A laptop is switched on by a round button in its deck; please design the button.

All heights are from a metal plate that lies under it. The deck reaches from 2.5 to 4.3 mm up and has an 8.5 mm hole. The shut lid is 5.5 mm up and must not touch the button. Below stands a rubber dome, up to 3.9 mm across at its foot and 2 mm at its top, which is 4 mm up when free. It is both return spring and switch: it should be squeezed 0.3 mm at rest, and it makes contact 0.9 mm further down. The plate has a 4 mm hole for the dome and is solid for 8 mm around its centre.

The button must not fall out or tilt out of its hole, and a hard push must end on the plate, not on the dome. It goes in from below before the plate is fitted. One per computer, 200,000 a year.

The deck and the plate can hold the button between them, so it needs no clip or screw. It is a single ABS moulding, round, and open only from below.

An 8 mm body passes the 8.5 mm hole. Under the deck it widens to a 10.4 mm flange, 1 mm thick, which can't pass. At rest the dome holds the flange against the deck. The flange's lower face is then 1.5 mm above the plate, so the button travels 1.5 mm and lands there, 0.6 mm after the contact is made.

A 5.6 mm bore gives the dome room. Its roof is 3.7 mm up, which squeezes the dome by the 0.3 mm asked for. The top is 1.1 mm thick and ends 4.8 mm up: 0.5 mm proud of the deck, so that a finger finds it, and 0.7 mm below the shut lid. Its edge is rounded by 0.4 mm.

The part in FreeCAD (millimetres):

```python
"""Power button."""

import FreeCAD as App
import Part
from FreeCAD import Vector

TROUGH = 21.4
DECK = 23.5
WALL = 1.8
FRAME_T = 2.2  # the deck's wall where it is sunk round the keys; the plate lies under it
KEY_TOP = 1.1
STROKE = 1.5
PLATE_Z = TROUGH - FRAME_T
UNDER = 3.7  # from the plate to the roof of the bore
BUTTON_D = 8

low = DECK - WALL - PLATE_Z
r = BUTTON_D / 2
top = UNDER + KEY_TOP

flange = Part.makeCylinder(r + 1.2, low - STROKE, Vector(0, 0, STROKE))
key = Part.makeCylinder(r, top - low, Vector(0, 0, low))
bore = Part.makeCylinder(r - 1.2, UNDER - STROKE, Vector(0, 0, STROKE))
button = flange.fuse(key).cut(bore)

rim = [e for e in button.Edges if e.BoundBox.ZMin > top - 0.01]
button = button.makeFillet(0.4, rim)

result = button
Part.show(result)
```
